- The nut closes the stem-seal box of a water valve, and stops the stem when the valve is fully open.
- Datum: the rim of the valve's neck, a flat ring 15.5 to 18.8 mm across. The neck has a male M20 x 1 thread down to 5.8 mm below the rim, and a shoulder 7.5 mm below it.
- The stem is 11 mm across up to the rim when shut. A 45° shoulder leads to a 9.5 mm shank above. It must be stopped after rising 3.75 mm.
- The handle's hub is 9 mm above the rim when shut.
- Loads: 20 bar under the nut, and 4 N m on the stem against the open stop, which must not loosen it.
- It is seen in use, and is fitted with a spanner.

The nut is turned from 23 mm hexagon bar in free-cutting brass C360 and chromed. Its floor seats on the neck's rim, so 10 N m locks it without touching the seal's squeeze. The threaded socket is 6.5 mm deep and ends 1 mm short of the neck's shoulder, so the rim always seats first. A relief 1.7 mm wide at the floor lets the threading tool run out.

Above the floor, an 11.3 mm bore lets the stem's thick part rise. It ends in a 45° cone down to 9.8 mm, which the stem's shoulder meets after 3.75 mm. With friction of 0.15, 4 N m pushes there with about 1.6 kN and drags the nut with about 1.8 N m, far less than holds it. A dome finishes the top, 5 mm above the rim and clear of the handle.

The model, in OpenSCAD:

```openscad
/*
Packing nut. z = 0 is its open mouth, 6.5 mm below the neck's rim, and z points up the stem to the handle.
NECK_TOP and GLAND_Z are the heights of rim and mouth above the axis of the valve's outlet.
*/

$fn = 96;
eps = 0.01;

DRIVE_P = 1.25;
NECK_D = 20;
RELIEF = 1.7;  // width of a thread relief
ENTRY = 0.2;  // how far a female thread's entry chamfer reaches past its major diameter
PLAY = 0.3;  // on diameter, where a piece only passes through another
NECK_TOP = 17;
STEM_D = 9.5;
TURNS = 3;
LAND_D = 11;  // the land runs in the packing, and its shoulder is the open stop
STROKE = TURNS * DRIVE_P;
GLAND_AF = 23;
GLAND_Z = 10.5;
GLAND_H = 9.5;
DOME_FOOT = 20;
DOME_D = 12;
DOME_H = 2;
GLAND_RELIEF_D = 20.4;
GLAND_DEPTH = NECK_TOP - GLAND_Z;

// A round piece from its half section, given as [diameter, height] points.
module round_piece(points) {
    rotate_extrude()
        polygon([for (p = points) [p[0] / 2, p[1]]]);
}

function corners(across_flats) = across_flats / cos(30);

function lean(height, angle) = height * tan(angle);

// A hexagon with a 30 degree chamfer that takes off its corners at both end faces.
module hexagon_blank(across_flats, height) {
    land = across_flats - 0.5;
    tip = corners(across_flats) + 0.5;
    chamfer = lean((tip - land) / 2, 30);

    intersection() {
        cylinder(d = corners(across_flats), h = height, $fn = 6);
        round_piece([
            [0, 0],
            [land, 0],
            [tip, chamfer],
            [tip, height - chamfer],
            [land, height],
            [0, height]
        ]);
    }
}

// A nut's thread from its chamfered mouth at z = 0, with the relief at its floor.
function nut_bore(d, depth, relief_d) = [
    [d + 2 * ENTRY, 0],
    [d, ENTRY],
    [d, depth - RELIEF],
    [relief_d, depth - RELIEF],
    [relief_d, depth]
];

BACK_SEAT = [
    [LAND_D + PLAY, GLAND_DEPTH],
    [LAND_D + PLAY, GLAND_DEPTH + STROKE - PLAY / 2],
    [STEM_D + PLAY, GLAND_DEPTH + STROKE + (LAND_D - STEM_D - PLAY) / 2]
];

top = GLAND_H + DOME_H;

module dome() {
    round_piece([
        [0, top],
        [DOME_D, top],
        [DOME_FOOT, GLAND_H],
        [DOME_FOOT, GLAND_H - eps],
        [0, GLAND_H - eps]
    ]);
}

module bore() {
    round_piece(concat(
        [[0, -eps], [NECK_D + 2 * ENTRY, -eps]],
        nut_bore(NECK_D, GLAND_DEPTH, GLAND_RELIEF_D),
        BACK_SEAT,
        [[STEM_D + PLAY, top + eps], [0, top + eps]]
    ));
}

difference() {
    union() {
        hexagon_blank(GLAND_AF, GLAND_H);
        dome();
    }
    bore();
}
```
